Paper for a small thermal printer is loaded through a hatch in the painted steel top of an instrument, and this lid closes it. Measured from the middle of the hatch's front edge, the opening is 64 mm wide for the first 23 mm and 90 mm wide from there to 78 mm. Paper 57 mm wide rises from the printer about 10 mm behind that edge; printer and roll stay 3 mm or more below the sheet's top face. The operator tears each slip off forwards, which may lift the lid with 8 N, yet it must come off by hand for a new roll. Build it for indoor use, 300 a year, with a tool that opens in one direction.

A visible cap with a tear edge suits moulded ABS. The rim is 94 x 86 mm and 2.5 mm thick, so it overlaps the hatch by 4 mm at front and back and 2 mm at the sides. Two ribs, 4 mm deep, drop into the wide part of the hatch with 0.3 mm of play and locate the lid.

The paper leaves through a slot of 63 x 5 mm in a raised hump, 16 mm behind the hatch's front edge. The slot's front edge is bevelled from below to a 1 mm lip and notched every 3 mm, so it cuts the slip and no metal blade is needed.

Two hollow posts, 36 mm either side of the middle, carry 5 x 3 mm magnets. There the hatch is narrow, so they land on steel. They should hold about 10 N against the 8 N pull, to be tested through the paint.

CAD program (build123d, mm):

```python
"""Printer lid. The middle of the hatch's front edge is at (82, 201, 520), on the sheet's top face; y runs to the back, z up."""

import functools
import math
from build123d import *

Z = Vector(0, 0, 1)
UP = (Align.CENTER, Align.CENTER, Align.MIN)
CUT = Mode.SUBTRACT


def grid(us, vs):
    return [(u, v) for v in vs for u in us]


def row(first, pitch, count):
    return [first + k * pitch for k in range(count)]


def corners(u0, v0, u1, v1):
    return [(u0, v0), (u1, v0), (u1, v1), (u0, v1)]


def centred(width, height, u=0, v=0):
    return corners(u - width / 2, v - height / 2, u + width / 2, v + height / 2)


def on_z(z, points):
    return [Vector(x, y, z) for x, y in points]


HEIGHT = 520
T = 1.5  # sheet
PRINTER_X = 82
LID, LID_Y, LID_T = (94, 86), 197, 2.5
HUMP_BACK, HUMP_HIGH = 256, 19
PAPER_SLOT_Y = 217
HATCH_Y, HATCH_HALF = (201, 224, 279), (32, 45)  # narrow over the printer, wide over the roll
PAPER_HATCH = [corners(PRINTER_X - half, y, PRINTER_X + half, HATCH_Y[2]) for half, y in zip(HATCH_HALF, HATCH_Y)]
LID_MAGNETS, LID_MAGNET = grid((PRINTER_X - 36, PRINTER_X + 36), [PAPER_SLOT_Y]), (5, 3)  # hold the lid with 10 N while the paper is torn off
PAPER_SLOT, TEAR_PITCH, TEAR_LIP = (63, 5), 3, 1
DRAFT = 0.6
SEAM_X = 154  # from x = 0, a cut of this length passes right across the hump
ROLL = (50, 57)


def at_x(x):
    return Plane.YZ.offset(x)


def at_z(z):
    return Plane.XY.offset(z)


def pad(plane, outlines, depth, taper=0, r=0, mode=Mode.ADD):
    """One outline or several, with corners of radius r, extruded from the plane; a taper narrows it on its way."""
    with BuildSketch(plane) as sketch:
        for outline in outlines if isinstance(outlines[0], list) else [outlines]:
            Polygon(*outline, align=None)
        if r:
            fillet(sketch.vertices(), r)
    faces = sketch.sketch.faces()
    extrude(faces if depth > 0 else [-f for f in faces], amount=abs(depth), taper=taper, mode=mode)


def rounds(points, way, d, long, end=None, mode=Mode.ADD):
    """Cylinders, or cones that end at another diameter, from the points along the way."""
    with Locations(*[Plane(p, z_dir=way).location for p in points]):
        if end is None:
            Cylinder(d / 2, long, align=UP, mode=mode)
        else:
            Cone(d / 2, end / 2, long, align=UP, mode=mode)


def holes(points, way, d, deep=T, lead=0):
    rounds(points, way, d, deep, mode=CUT)
    if lead:
        rounds(points, way, d + 2 * lead, lead, d, CUT)


def drafted(size, deep, angle=DRAFT):
    return size - 2 * deep * math.tan(math.radians(angle))


def inset(outline, by):
    """A counter-clockwise outline with square corners, moved inward."""
    sign = lambda v: (v > 0) - (v < 0)
    around = zip(outline[-1:] + outline[:-1], outline, outline[1:] + outline[:1])
    return [(b[0] - by * sign(c[1] - a[1]), b[1] + by * sign(c[0] - a[0])) for a, b, c in around]


def lid_body(wall):
    with BuildPart() as body:
        hump = corners(PRINTER_X - LID[0] / 2 + 2, LID_Y + 2, PRINTER_X + LID[0] / 2 - 2, HUMP_BACK)
        pad(at_z(HEIGHT), inset(hump, wall), HUMP_HIGH - wall, 4, 5 - wall)
        top, front = HEIGHT + HUMP_HIGH, LID_Y + 1.4 * wall
        pad(at_x(0), [(front - 1, top - 13), (front + 13, top + 1), (front - 1, top + 1)], SEAM_X, mode=CUT)
    return body.part


@functools.cache
def lid_outside():
    with BuildPart() as outside:
        pad(at_z(HEIGHT), centred(*LID, PRINTER_X, LID_Y + LID[1] / 2), LID_T, 4, 4)
        add(lid_body(0))
    return outside.part


(left, front), _, (right, back), _ = PAPER_HATCH[1]
under, edge, bevel = HEIGHT + HUMP_HIGH - LID_T, PAPER_SLOT_Y - PAPER_SLOT[1] / 2, LID_T - TEAR_LIP
tips, post = on_z(HEIGHT, LID_MAGNETS), LID_MAGNET[0] + 2.5
notches = row(PRINTER_X - ROLL[1] / 2, TEAR_PITCH, ROLL[1] // TEAR_PITCH + 1)
with BuildPart() as lid:
    add(lid_outside())
    add(lid_body(LID_T), mode=CUT)
    pad(at_z(under), centred(*PAPER_SLOT, PRINTER_X, PAPER_SLOT_Y), LID_T, 2, 1, CUT)  # the paper's way out
    pad(at_x(PRINTER_X - ROLL[1] / 2 - 2), [(edge - bevel, under), (edge + 1, under), (edge + 1, under + bevel + 1)], ROLL[1] + 4, mode=CUT)  # its front edge is bevelled and toothed
    pad(at_z(under), [[(x, edge - 1), (x + 1.4, edge + 0.2), (x - 1.4, edge + 0.2)] for x in notches], LID_T, mode=CUT)
    rounds(tips, Z, post, under - HEIGHT + 1, drafted(post, HEIGHT - under - 1))
    rounds(tips, Z, LID_MAGNET[0] - 0.5, under - HEIGHT, drafted(LID_MAGNET[0] - 0.5, under - HEIGHT), CUT)
    holes(tips, Z, LID_MAGNET[0] + 0.1, LID_MAGNET[1])
    pad(at_z(HEIGHT), [corners(x, front + 0.3, x + 1.8, back - 0.3) for x in (left + 0.3, right - 2.1)], -4, 1)  # locate it in the hatch

result = lid.part
```
